The drive wheels of a warehouse vehicle need a tyre that grips smooth concrete. It sits on an iron rim 140 mm in diameter and 50 mm wide, and the axle must stand 90 mm above the floor. Beside the rim there are 10 mm of free room on each side. Each wheel carries up to 1.8 kN, brakes with 360 N, sees 75 N m at peak, and also turns on the spot under load. The floor is dry and dusty, at 5 to 40 °C. Yearly need: 30,000.

Rim and axle height leave 20 mm of rubber, enough to soften floor joints. I choose neoprene (CR) and vulcanise it straight onto the finished rim, so there is no separate tyre to creep or come off. The bond has an easy task: 75 N m at a radius of 70 mm is 1,071 N over 22,000 mm², or 0.05 MPa.

The tread uses the rim's full 50 mm at the bond and narrows by 1.5 mm on each side toward the floor, which also frees it from the mould. The outer edges are rounded to 4 mm, because turning on the spot scrubs them sideways and would tear a sharp corner. The running surface is plain: on a dry indoor floor there is no water to lead away, and grooves would only cost contact area. Wear has to be tested on the real floor, as the wheel's height falls with it.

The model, in OpenSCAD:

```openscad
/* Tread. Z runs outward along the axle from the face of the wheel's gearbox, so the middle of rim and tread lies at Z = 107 mm. */

$fn = 96;

WHEEL_D = 180;
WHEEL_W = 50;
TRACK = 530;
TREAD = 20;
GEARBOX_Y = 158;
WHEEL_MID = TRACK / 2 - GEARBOX_Y;

function span(size, middle = 0) = [middle - size / 2, middle + size / 2];

RIM_R = WHEEL_D / 2 - TREAD;
RIM = span(WHEEL_W, WHEEL_MID);

SLOPE = 1.5;    // fall of each side from the rim to the outside
SHOULDER = 4;   // rounding of the outer corners

// The sides run on inward past the rim, so that only the outer corners stay rounded.
module profile() {
    difference() {
        offset(r = SHOULDER) offset(delta = -SHOULDER)
            polygon([
                [RIM_R - TREAD, RIM[0] - SLOPE],
                [WHEEL_D / 2, RIM[0] + SLOPE],
                [WHEEL_D / 2, RIM[1] - SLOPE],
                [RIM_R - TREAD, RIM[1] + SLOPE]
            ]);
        translate([0, RIM[0] - TREAD])
            square([RIM_R, WHEEL_W + 2 * TREAD]);
    }
}

rotate_extrude($fn = 360) profile();
```
